The cap of a hand-pressed dispenser has a 22 mm hole in its top, which a small cover must close flush and for good, without tools. Around the hole is a recess 27.7 mm across and 1 mm deep; from the recess's floor as datum, the cap's wall goes down another 1.4 mm, and an adjusting screw 18 mm across, on the same axis, can come up to 3 mm below the datum. The palm presses on the cover with up to 20 N, the dispenser is steamed at 121 °C, and 20,000 covers a year are needed.

A snap fit closes the hole with one push and no tool. The disc has a flange of 27.5 mm, 1 mm thick, which fills the recess and rests on 2.75 mm of ledge all round, so the palm's 20 N goes into the cap and not into the snap.

Under it stands a ring of 21.9 mm with a barb of 22.7 mm. The barb passes the 22 mm hole with 0.35 mm of squeeze a side, about 3 % of the radius, which polypropylene recovers from. Its lower side is a ramp that starts at 21.5 mm, and its upper side is square, so it goes in and stays in. The catch lies 1.6 mm down, leaving 0.2 mm of play under the 1.4 mm wall.

The ring reaches 3.6 mm down, past the screw's highest point. A solid plug would hit it; the ring, 19.7 mm inside, goes round it. PP also bears the steam. The disc is injection moulded, with two splits to form the barb.

The model, in build123d:

```python
"""Top disc."""

from build123d import *

BARB = 0.4
CAP_WALL = 2.4
DISC_D = 27.5
DISC_T = 1
PLUG_D = 22
PLUG_L = CAP_WALL - DISC_T + 0.2


def half_section(*points, rounds=None):
    """Half the section of a round piece, from (radius, height); rounds gives a radius for the corners of that number."""
    with BuildSketch(Plane.XZ) as section:
        Polygon(*points, align=None)
        for corner, radius in (rounds or {}).items():
            fillet(section.vertices().sort_by_distance(points[corner])[0], radius)
    return section.sketch


r, plug, catch = DISC_D / 2, PLUG_D / 2 - 0.05, -PLUG_L
with BuildPart() as disc:
    revolve(half_section((0, -0.8), (plug - 1.1, -0.8), (plug - 1, catch - 2), (plug - 0.2, catch - 2), (plug + BARB, catch - 0.3), (plug + BARB, catch),
                         (plug, catch), (plug, 0), (r, 0), (r, DISC_T), (0, DISC_T + 0.2)), Axis.Z)

result = disc.part
```
